The iron core of a magnet rotor is built from sheets to a length of 225 mm, and we need 270,000 sheets a year. The core sits on a 50.06 mm shaft seat and passes on 97.3 Nm at up to 2,000 rpm.

Around it lie six rings of magnets, each 37.5 mm long. A ring has six magnets, one every 60°. Each covers 50° and has an inside radius of 45.1 mm and an outside radius of 49.5. They are glued on and need something to place them sideways. Against cogging, each ring must be turned 1.667° from the one before, accurately and without measuring. The magnets turn with the core, so its flux hardly changes. One tool only, please.

Steady flux causes next to no eddy currents, so plain DC01 at 2.5 mm will do, and electrical steel would be wasted. At 270,000 a year a progressive die is the obvious tool. The bore is reamed to 50 mm afterwards, which leaves 0.06 mm of shrink on the shaft and needs no key.

The outside is 90 mm across, leaving 0.1 mm of glue under the magnets. Six ribs, 1.5 mm high, fill the gaps between them and set their places.

Six 8 mm holes at radius 35 mm make the steps. Opposite pairs lie 0.83, 2.5 and 4.17° off the poles. The sheets under one ring of magnets form a packet. Two guide rods through one pair set its angle, and turning it face down gives the same angle the other way. So one sheet gives all six positions. The holes lie near the middles of the poles, where little flux runs round the core.

The part in CadQuery (millimetres):

```python
"""Rotor sheet."""

from math import cos, radians, sin
import cadquery as cq

SLOTS, POLES = 36, 6
SLOT_PITCH = 360 / SLOTS
CORE_SEAT_D = 50
CORE_D, ROTOR_SHEET_T = 90, 2.5                            # the rotor's flux is steady, so its sheets are thick
CORE_HOLE_D, CORE_HOLE_R = 8, 35
MAGNET_ARC = 50
MAGNET_RINGS = 6
MAGNET_STAGGER = SLOT_PITCH / MAGNET_RINGS
MAGNET_GAP, CORE_RIB_H = 0.1, 1.5                          # the glue line, and the ribs between which the magnets lie


def polar(r, angle):
    return r * cos(radians(angle)), r * sin(radians(angle))


CORE_HOLE_ANGLES = [360 * k / POLES + (k % 3 + 0.5) * MAGNET_STAGGER for k in range(POLES)]
CORE_HOLES = [polar(CORE_HOLE_R, angle) for angle in CORE_HOLE_ANGLES]


def rotor_sheet():
    """The poles lie at 0, 60 and so on, with a rib between each two."""
    half = (360 / POLES - MAGNET_ARC) / 2
    rib = (
        cq.Workplane("XY", origin=(MAGNET_GAP / sin(radians(half)), 0, 0))
        .polyline([(0, 0), polar(CORE_D, -half), polar(CORE_D, half)])
        .close()
        .extrude(ROTOR_SHEET_T)
        .intersect(cq.Workplane("XY").circle(CORE_D / 2 + CORE_RIB_H).extrude(ROTOR_SHEET_T))
        .edges("|Z")
        .edges("<Y or >Y")
        .fillet(0.5)
    )
    sheet = cq.Workplane("XY").circle(CORE_D / 2).extrude(ROTOR_SHEET_T)
    for k in range(POLES):
        sheet = sheet.union(rib.rotate((0, 0, 0), (0, 0, 1), (k + 0.5) * 360 / POLES))
    holes = cq.Workplane("XY").pushPoints(CORE_HOLES).circle(CORE_HOLE_D / 2).extrude(ROTOR_SHEET_T)
    seat = cq.Workplane("XY").circle(CORE_SEAT_D / 2).extrude(ROTOR_SHEET_T)
    return sheet.cut(seat).cut(holes)


result = rotor_sheet()
```
